A 25 kg spraying drone lands on two straight runners, and 4,000 runners are needed a year. Each is carried by two leg fittings, 62 mm ahead of and behind its middle. Every fitting is 38 mm long, has an 18.15 mm round seat, and is crossed at its centre by an M3 screw 19° off level. A foam foot with a 16 mm bore is pushed over each end, from 88 mm outward. For a steady stance on rough ground the runner should reach at least 220 mm each way, but not beyond 260 mm. In a hard landing 184 N can strike one tip from below. Wet soil, fertiliser and spray cover it daily, and its mass counts against the payload.

A straight runner in round seats is simply a tube: 6061-T6, 18 mm outside with a 1.5 mm wall, sawn to 488 mm. It is anodised against fertiliser and spray. No tool is needed beyond a drilling jig.

Each end reaches 244 mm from the middle, inside the stance limits. With 184 N on a tip, the lever back to the fitting's edge at 81 mm is 163 mm, which makes 30 N m. On the tube's section modulus of 296 mm³ that is 101 MPa, well under the yield of 6061-T6, with margin left for stones and rough handling.

Two 3.4 mm holes cross the tube at ±62 mm for the fittings' screws. They run 19° off level, so they lie near mid-height, where upward bending stresses the wall least.

The ends stay plain. The foam's 16 mm bore stretches over 18 mm and holds by its own grip, so no groove or further hole is needed.

The model, in CadQuery:

```python
"""Skid, along y with its middle at the origin. It is drawn rolled so that the screw holes run along x; on the drone they lie 19 degrees off level."""

import cadquery as cq

M3_CLEAR = 3.4
LEG_D = 18
LEG_WALL = 1.5
LEG_Y = 62
SKID_HALF = 250

SKID_L = 2 * (SKID_HALF - 6)

tube = (
    cq.Workplane("XZ")
    .circle(LEG_D / 2)
    .circle(LEG_D / 2 - LEG_WALL)
    .extrude(SKID_L / 2, both=True)
)
holes = (
    cq.Workplane("YZ")
    .pushPoints([(y, 0) for y in (-LEG_Y, LEG_Y)])
    .circle(M3_CLEAR / 2)
    .extrude(LEG_D, both=True)
)

result = tube.cut(holes)
```
